- One third of a curved projection screen round a driver. Six a year.
- Datum: the screen's vertical axis, and the panel's lower edge.
- Two curved ribs carry it, both with an outer edge of 1,740 mm radius: one from 0 to 20 mm high, one from 1,160 to 1,180 mm. The panel lies on their outside, and the driver looks at its hollow face.
- Each panel covers 60°. Its neighbours continue the curve, and the joints must vanish under filler and paint. Behind each joint a strip 61 mm wide and 3 mm thick is glued to the outside of both panels, over their full height.
- Load: its own weight at up to 2 g, and a hand leaning on it.
- Three projectors shine on it in a dark room. No glare, no visible screws.

Screws would show in the picture, so the panel is glued to its ribs. I roll it to an inner radius of 1,740.1 mm, which leaves 0.1 mm for the adhesive.

Flat, it measures about 1,821 × 1,180 mm and comes out of one standard sheet 1,250 mm wide, with no seam inside a panel. At 3 mm thick it weighs about 17 kg, which two people can hold in place while the glue sets, and the curve stiffens it between the ribs.

The panel spans 59.9° instead of 60°. That opens a joint of 3 mm to the next one: enough to take up cutting and rolling errors, and wide enough for filler to key in.

5052-H32 sheet rolls to this gentle curve without cracking. Blanks are laser cut, rolled and then painted matt white, so that the projectors leave no bright spots. Only the hollow face is painted, and 20 mm along its upper and lower edges is masked first: the ribs, like the strips behind the joints, are glued to bare metal, because on paint the glue holds no better than the paint does.

The part in CadQuery (millimetres):

```python
"""Screen panel."""

import cadquery as cq

PILOT = 0.1
SCREEN_R = 1740
SCREEN_T = 3
SCREEN_Z = 1920
SCREEN_TOP = 3100
SCREEN_SPAN = 59.9


def rolled(radius, thickness, span, height):
    """A rolled strip on z = 0, about the z axis and symmetric to +x; radius is the inner one."""
    return (
        cq.Workplane("XZ")
        .moveTo(radius, 0)
        .rect(thickness, height, centered=False)
        .revolve(span, (0, 0, 0), (0, 1, 0))
        .rotate((0, 0, 0), (0, 0, 1), -span / 2)
    )


SCREEN_PANEL = (SCREEN_R + PILOT, SCREEN_T, SCREEN_SPAN, SCREEN_TOP - SCREEN_Z)


def make_screen_panel():
    return rolled(*SCREEN_PANEL)


result = make_screen_panel()
```
